Joins a welding tool's post to the flange of a robot. Origin: centre of the flange face, X and Y across it.

- Flange: 80 mm in diameter with a 50 mm through bore. On a 64 mm circle, at 45° steps, are a 5 mm pin hole at (0, 32) and seven M4 threads.
- Post: its foot is 40 mm along X and 25 along Y, with M6 threads at (±12, 0) and 4 mm pin holes at (±15, 8).
- Load: up to 20 kg with its centre about 100 mm out, so 20 N m of bending, and 50 N m of twist at peak.
- After removal the tool must return to the same place and fit one way only.
- The flange screws must be reachable with the post in place.
- 200 a year, in weld spatter.

Two patterns have to meet in one disc, and both sets of screws need access. The post is screwed on first, from behind. Its M6 heads sit in recesses 7 mm deep, cut in from the spigot's end. The M4 screws then go in from the front, where their heads clear the post's corners by about 7 mm.

A 49.96 mm spigot, 4 mm long, centres the disc in the flange, and a 5 mm pin sets its angle. At peak that pin takes 50 / 0.032 = 1.6 kN, about 80 MPa in shear. The post stands on two pins to one side of its screws, so it fits one way only.

Bending tips the foot about its edge, 12.5 mm from the screws: 20 / 0.0125 = 1.6 kN, shared by two M6.

The disc is 76 mm across and 12 mm thick, turned from 80 mm bar in 6061-T6, then drilled and reamed. Aluminium keeps the tool side light.

The model, in CadQuery:

```python
"""Tool adapter."""

import cadquery as cq

SLIP = 0.04
LEAD_IN = 0.5
CLEAR = {3: 3.4, 4: 4.5, 5: 5.5, 6: 6.6, 8: 9, 10: 11, 12: 13.5, 16: 18, 20: 26}
PASSAGE = 50
FLANGE_D = 80
ADAPTER_THICK = 12
TOOL_SCREW_STEP = 12

POST_SCREWS, POST_PINS = [(s * TOOL_SCREW_STEP, 0) for s in (-1, 1)], [(s * 15, 8) for s in (-1, 1)]

result = (
    cq.Workplane("XY")
    .circle((FLANGE_D - 4) / 2)
    .extrude(ADAPTER_THICK)
    .edges("%CIRCLE")
    .chamfer(LEAD_IN)
    .faces("<Z")
    .workplane()
    .circle((PASSAGE - SLIP) / 2)
    .extrude(4)
    .faces("<Z")
    .edges()
    .chamfer(LEAD_IN)
    .faces("<Z")
    .workplane()
    .pushPoints(POST_SCREWS)
    .cboreHole(CLEAR[6], 11, 7)
)

# seven threads and a 5 H7 pin hole on one circle
result = (
    result.faces(">Z")
    .workplane(origin=(0, 0, ADAPTER_THICK))
    .polarArray(64 / 2, 90 + 45, 45, 7, fill=False)
    .hole(CLEAR[4])
    .faces(">Z")
    .workplane(origin=(0, 0, ADAPTER_THICK))
    .pushPoints([(0, 64 / 2)])
    .hole(5)
    .faces(">Z")
    .workplane(origin=(0, 0, ADAPTER_THICK))
    .pushPoints(POST_PINS)
    .hole(4)
)
```
